The front half of the box round a replaceable dust filter. Datum: centre of the box's underside, x toward the user.

- Complete box: 354 x 296 mm outside, 192 mm high, open above and below for air. It slides between flanges 302 mm apart.
- The rear half meets this one at two opposite upright corners, (177, 148) and (-177, -148), and is welded there.
- A flat grille, 348.6 x 290.6 mm, lies inside at the bottom and carries the filter pack, 341.6 x 283.6 mm, which is then potted in resin.
- A clamp pushes up from below with 480 N, against a gasket on top.
- A handle on the front takes two 4 mm blind rivets at y ±54, 102 mm up, and is pulled with 40 N.
- The filter weighs 6.7 kg, handled in a dusty workshop.
- 600 a year.

Two opposite corners are given as joints, so this half is an L: the front wall and one long side, with a single upright fold between them. An open L leaves room for the brake's tools to turn the lower edges inward; a closed box wouldn't.

It is laser cut from 1.2 mm DC01. Even if only the two end walls carried the clamp's 480 N, they would see under 1 MPa, so thin sheet will do.

Along the foot of both walls runs a return ledge, 12 mm wide from the outside. The grille bears on it by 9.3 mm all round, and the clamp pushes against its underside. The two ledges meet in a mitre, and their bends stop 3 mm short of the corners, where three folds would otherwise collide.

The long side ends 1.2 mm short of the box's rear face, so the other half's wall covers its edge for welding. Two 4.3 mm holes take the handle's rivets.

The model, in FreeCAD:

```python
"""Medium case front."""

import FreeCAD as App
import Part
from FreeCAD import Vector

CORNER_GAP = 0.2  # taken off each end of a ledge, so that the mitred edges stay apart
FILTER_L = 354
FILTER_W = 296
CASE_T = 1.2
MEDIUM_H = 192
CASE_LEDGE, CASE_RELIEF = 12, 3  # a return flange carries the filling
HANDLE_Z = 102
HANDLE_RIVETS = (-54, 54)
RIVET_HOLE = 4.3


def folded(start, corner, end, t):
    """The section of a sheet with one square bend. The path runs along the outer face; the inside radius is t."""
    u = (corner - start).normalize()
    v = (end - corner).normalize()
    diagonal = (u - v).normalize()
    centre = corner + (v - u) * (2 * t)
    outer = [centre - v * (2 * t), centre + diagonal * (2 * t), centre + u * (2 * t)]
    inner = [centre + u * t, centre + diagonal * t, centre - v * t]
    edges = [
        Part.LineSegment(start, outer[0]),
        Part.Arc(*outer),
        Part.LineSegment(outer[2], end),
        Part.LineSegment(end, end - u * t),
        Part.LineSegment(end - u * t, inner[0]),
        Part.Arc(*inner),
        Part.LineSegment(inner[2], start + v * t),
        Part.LineSegment(start + v * t, start),
    ]
    return Part.Face(Part.Wire([e.toShape() for e in edges]))


def case_ledge(length):
    """The mitred return flange under a wall that stands on y = 0."""
    end = length / 2 - CORNER_GAP
    half = length / 2 - CASE_RELIEF
    section = folded(Vector(-half, 0, CASE_RELIEF), Vector(-half, 0, 0), Vector(-half, CASE_LEDGE, 0), CASE_T)
    ledge = section.extrude(Vector(2 * half, 0, 0))
    outline = Part.makePolygon([
        Vector(-end, 0, 0),
        Vector(end, 0, 0),
        Vector(end - CASE_LEDGE, CASE_LEDGE, 0),
        Vector(CASE_LEDGE - end, CASE_LEDGE, 0),
        Vector(-end, 0, 0),
    ])
    return ledge.common(Part.Face(outline).extrude(Vector(0, 0, CASE_RELIEF)))


height = MEDIUM_H

x, y = FILTER_L / 2, FILTER_W / 2
section = folded(Vector(CASE_T - x, -y, CASE_RELIEF), Vector(x, -y, CASE_RELIEF), Vector(x, y, CASE_RELIEF), CASE_T)
walls = section.extrude(Vector(0, 0, height - CASE_RELIEF))

front_ledge = case_ledge(FILTER_L).translated(Vector(0, -y, 0))
side_ledge = case_ledge(FILTER_W).rotated(Vector(0, 0, 0), Vector(0, 0, 1), 90).translated(Vector(x, 0, 0))
case = walls.multiFuse([front_ledge, side_ledge]).removeSplitter()

for u in HANDLE_RIVETS:
    case = case.cut(Part.makeCylinder(RIVET_HOLE / 2, 3 * CASE_T, Vector(x - 2 * CASE_T, u, HANDLE_Z), Vector(1, 0, 0)))

result = case
Part.show(result)
```
